- Carries the battery, control board and head of a small indoor car. People will also lift the car by it: 10.8 N.
- Datum: the car's centre on the deck's top face; y to the rear.
- Supports: M3 threaded standoffs below, at x ±19.5, y -62.5 and 54.
- Control board: 45 x 43 mm about y -31.5, with 2.2 mm holes at x ±19.3, y -49.8 and -13.2. A tongue 16 mm wide runs forward from it to y -70, and must pass 2 mm above the head's floor.
- Head: floor 3 mm thick, M3 screws from above at x ±11.5, y -62.5.
- Battery holder: 77 x 41 mm, 103 g with cells, M3 screws from above at y 8.5 and 52.5 on the centre line.
- 10,000 a year.

Most of this part is fixing points for other parts, which a moulding gives for nothing. I choose ABS and a mould that opens straight, with no slides.

The deck is 54 x 130 x 4 mm, with a 2 mm skin over a rim and ribs. Lifted at mid-span, it bends with 10.8 x 116.5 / 4 = 315 N mm. The skin alone would see 8.7 MPa, and the ribs lower that.

Four posts hold the board 5 mm up: 3 mm for the head's floor and 2 mm of air under the tongue. Their 1.6 mm holes take tapping screws. A wall on each side, 13.5 mm high and 1 mm clear of the board, shields most of its edge.

Hexagonal pockets underneath hold the four nuts for head and battery, so each screw is driven from above without a spanner. The standoff screws are countersunk, because the rear pair lies under the battery holder.

The part in FreeCAD (millimetres):

```python
"""Upper deck. Its underside lies on z = 0, so the brief's datum is at z = 4; BAR_TOP, DECK_Z, DECK_TOP and BOARD_Z are heights above the ground."""

import math
import FreeCAD as App
import Part
from FreeCAD import Vector

SIDES = (1, -1)
M3_CLEAR = 3.4
SINK_D = 6.72  # ISO 10642 M3
NUT_AF = 5.5
TRAP_AF = NUT_AF + 0.05  # snug pockets that keep the nuts from turning
TAP_PILOT = 1.6
STANDOFF_L = 30
CORNER_R = 1
DRAFT, LEAST_DRAFT = 1, 0.5
SKIN, RIB = 2, 1.2  # the deck is hollow and ribbed underneath
ARCH_YS = (-62.5, 54)
BAR_TOP = 82
STANDOFF_X = 19.5
DECK_Z, DECK_T = BAR_TOP + STANDOFF_L, 4
DECK_TOP = DECK_Z + DECK_T
DECK_HALF, DECK_FRONT, DECK_REAR = 27, -69, 61
DECK_RIB_X, DECK_RIB_YS = 4, (-38, -4, 30)
GUARD_X, GUARD_T, GUARD_FRONT, GUARD_REAR, GUARD_H = 23.5, 2.4, -54.5, -20, 13.5
HEAD_FLOOR_T, HEAD_SCREW_X, HEAD_SCREW_Y = 3, 11.5, -62.5  # the screws come out past the control board's tongue
BOARD_Y, BOARD_Z = -31.5, DECK_TOP + HEAD_FLOOR_T + 2
BOARD_SCREWS = [(side * 19.3, way * 18.3) for side in SIDES for way in SIDES]
HOLDER_Y = 30.5
HOLDER_SCREWS = [(0, -22), (0, 22)]

UP = Vector(0, 0, 1)


def shifted(points, x, y):
    return [(x + u, y + v) for u, v in points]


def tan(degrees):
    return math.tan(math.radians(degrees))


def peg(radius, z0, z1, draft=DRAFT):
    """A round boss or hole of that radius at z0, which narrows toward z1 by the draft (widens, if that is negative)."""
    length = abs(z1 - z0)
    return Part.makeCone(radius, radius - length * tan(draft), length, Vector(0, 0, z0), Vector(0, 0, z1 - z0))


def hexagon(across, z0, z1, draft):
    """A hexagon bar of that width across flats at z0, which narrows toward z1 by the draft. Its flats face along x."""
    wires = []
    for z in (z0, z1):
        r = (across / 2 - abs(z - z0) * tan(draft)) / math.cos(math.radians(30))
        angles = [math.radians(30 + 60 * k) for k in range(6)]
        points = [Vector(r * math.cos(a), r * math.sin(a), z) for a in angles]
        wires.append(Part.makePolygon(points + points[:1]))
    return Part.makeLoft(wires, True, True)


def drafted(w, h, z0, z1, x=0, y=0):
    """A rectangular prism about x, y from z0 to z1 that narrows by the draft."""
    wires = []
    for z in (z0, z1):
        inset = abs(z - z0) * tan(DRAFT)
        u, v = w / 2 - inset, h / 2 - inset
        points = [Vector(x + u, y + v, z), Vector(x - u, y + v, z), Vector(x - u, y - v, z), Vector(x + u, y - v, z)]
        wires.append(Part.makePolygon(points + points[:1]))
    return Part.makeLoft(wires, True, True)


def rounded_slab(w, h, radius, thick, y, edge_radius=0):
    """A slab on z = 0 with rounded corners, which narrows upward by the draft; its top edge may be rounded too."""
    # half section of a corner, from the corner's axis outward
    foot, axis_foot, axis_top = Vector(radius, 0, 0), Vector(0, 0, 0), Vector(0, 0, thick)
    if edge_radius:
        a = math.radians(DRAFT)
        z = thick - edge_radius
        centre = Vector(radius - z * tan(DRAFT) - edge_radius / math.cos(a), 0, z)
        start, middle, end = [
            centre + Vector(math.cos(t), 0, math.sin(t)) * edge_radius for t in (a, (a + math.pi / 2) / 2, math.pi / 2)
        ]
        edges = [
            Part.LineSegment(axis_foot, foot).toShape(),
            Part.LineSegment(foot, start).toShape(),
            Part.Arc(start, middle, end).toShape(),
            Part.LineSegment(end, axis_top).toShape(),
            Part.LineSegment(axis_top, axis_foot).toShape(),
        ]
        section = Part.Face(Part.Wire(edges))
    else:
        top = Vector(radius - thick * tan(DRAFT), 0, thick)
        section = Part.Face(Part.makePolygon([axis_foot, foot, top, axis_top, axis_foot]))

    u, v = w / 2 - radius, h / 2 - radius
    corners = [Vector(u, y + v, 0), Vector(-u, y + v, 0), Vector(-u, y - v, 0), Vector(u, y - v, 0)]
    core = Part.makeBox(2 * u, 2 * v, thick, corners[2])
    borders = []
    for k, corner in enumerate(corners):
        face = section.rotated(Vector(0, 0, 0), UP, 90 * k).translated(corner)
        borders.append(face.revolve(corner, UP, 90))
        borders.append(face.extrude(corners[k - 1] - corner))
    return core.multiFuse(borders).removeSplitter()


STANDOFFS = [(side * STANDOFF_X, y) for y in ARCH_YS for side in SIDES]
HEAD_SCREWS = [(side * HEAD_SCREW_X, HEAD_SCREW_Y) for side in SIDES]
DECK_NUTS = [*HEAD_SCREWS, *shifted(HOLDER_SCREWS, 0, HOLDER_Y)]


def ribbed_plate(half, front, rear, thick, rib_xs, rib_ys):
    """A moulded plate with a rim and a grid of ribs under its skin."""
    length, middle, ceiling = rear - front, (front + rear) / 2, thick - SKIN
    plate = rounded_slab(2 * half, length, 3, thick, middle)
    plate = plate.cut(rounded_slab(2 * (half - SKIN), length - 2 * SKIN, 1.5, ceiling, middle, CORNER_R))
    ribs = [drafted(RIB, length - SKIN, ceiling, 0, x=side * x, y=middle) for x in rib_xs for side in SIDES]
    ribs += [drafted(2 * half - SKIN, RIB, ceiling, 0, y=y) for y in rib_ys]
    return plate.multiFuse(ribs).removeSplitter()


ceiling, boss_top = DECK_T - SKIN, BOARD_Z - DECK_Z

# a wall beside the control board
guard = drafted(GUARD_T, GUARD_REAR - GUARD_FRONT, DECK_T, DECK_T + GUARD_H, y=(GUARD_FRONT + GUARD_REAR) / 2)
guard_ends = [e for e in guard.Edges if e.CenterOfMass.z > DECK_T + GUARD_H - 0.01 and e.BoundBox.YLength < 0.01]
guard = guard.makeFillet(3, guard_ends)

deck = ribbed_plate(DECK_HALF, DECK_FRONT, DECK_REAR, DECK_T, (DECK_RIB_X, HEAD_SCREW_X, STANDOFF_X), DECK_RIB_YS)
bosses = [guard.translated(Vector(side * (GUARD_X + GUARD_T / 2), 0, 0)) for side in SIDES]
holes = []
for x, y in shifted(BOARD_SCREWS, 0, BOARD_Y):
    bosses.append(peg(2.2, DECK_T, boss_top).translated(Vector(x, y, 0)))
    holes.append(Part.makeCylinder(TAP_PILOT / 2, boss_top - (DECK_T - 1), Vector(x, y, DECK_T - 1)))
for x, y in STANDOFFS:
    bosses.append(peg(SINK_D / 2, ceiling, 0).translated(Vector(x, y, 0)))
for x, y in DECK_NUTS:  # pockets for the nuts
    place = Vector(x, y, 0)
    bosses.append(hexagon(TRAP_AF + 2 * RIB, ceiling, 0, DRAFT).translated(place))
    holes.append(hexagon(TRAP_AF, ceiling, 0, -LEAST_DRAFT).translated(place))
    holes.append(peg(M3_CLEAR / 2, DECK_T, ceiling, -DRAFT).translated(place))
for x, y in STANDOFFS:  # countersunk at 90 degrees
    holes.append(Part.makeCylinder(M3_CLEAR / 2, DECK_T, Vector(x, y, 0)))
    holes.append(Part.makeCone(0, SINK_D / 2, SINK_D / 2, Vector(x, y, DECK_T - SINK_D / 2)))

deck = deck.multiFuse(bosses).removeSplitter()
for hole in holes:
    deck = deck.cut(hole)

result = deck.removeSplitter()
Part.show(result)
```
